In a miniature gearbox, fixed steel pins 1.2 mm thick stand in an aluminium deck, with their far ends held in the gearbox's cover, and each needs a seat that holds it upright and also takes the end thrust of the hardened gear turning on it. The deck has a 2.4 mm hole, chamfered 0.1 mm at its mouth and only 0.9 mm deep at one of the two places, with a motor's face directly below; measured from the deck's surface, the gear's pinion must run with its end face at 0.3 mm, and the wheel round it starts at 0.25 mm with a hole of 2.2 mm. The pinion's root is 1.95 mm across, the pin's side load on this seat reaches about 100 N at stall, the parts are greased, and 10,000 are needed a year.

Hardened steel rubbing on aluminium would wear it, so the seat is phosphor bronze. It also spreads the pin's load. Between the 0.1 mm chamfers of the hole's mouth and the shank's end, 0.65 mm of length bears: 100 N over 2.42 × 0.65 mm is 64 MPa on the deck, against 128 MPa if the 1.2 mm pin stood there directly over the same length.

The shank is 2.42 mm across, a press fit, and 0.85 mm long, so it stays 0.05 mm clear of the motor. A flange 3 mm across and 0.15 mm thick stops it on the deck at a known height. Above it a land 0.15 mm high brings the thrust face to the required 0.3 mm. At 1.8 mm across, the land lies inside the pinion's root and passes through the wheel's hole.

Thrust face, flange, shank and bore are turned in one chucking, which keeps the pin square to the thrust face. The bore is reamed to 1.19 mm to grip the pin.

The model, in CadQuery:

```python
"""Pin bush. Its origin lies in the underside of its flange."""

import cadquery as cq

FINE_EDGE = 0.1
PRESS = 0.01
PIN_D = 1.2
PIN_SEAT = PIN_D - PRESS
BUSH_SEAT, BUSH_PRESS, BUSH_L, BUSH_FLANGE_D, BUSH_FLANGE_T, LAND_H = 2.4, 0.02, 0.85, 3, 0.15, 0.15
THRUST_D = 1.8

bush = (
    cq.Workplane("XY")
    .circle((BUSH_SEAT + BUSH_PRESS) / 2)
    .extrude(-BUSH_L)
    .faces("<Z")
    .edges()
    .chamfer(FINE_EDGE)
    .faces(">Z")
    .workplane()
    .circle(BUSH_FLANGE_D / 2)
    .extrude(BUSH_FLANGE_T)
    .faces(">Z")
    .workplane()
    .circle(THRUST_D / 2)
    .extrude(LAND_H)
    .faces(">Z")
    .workplane()
    .cskHole(PIN_SEAT, PIN_SEAT + FINE_EDGE, 90, depth=2 * BUSH_L)
)

result = bush
```
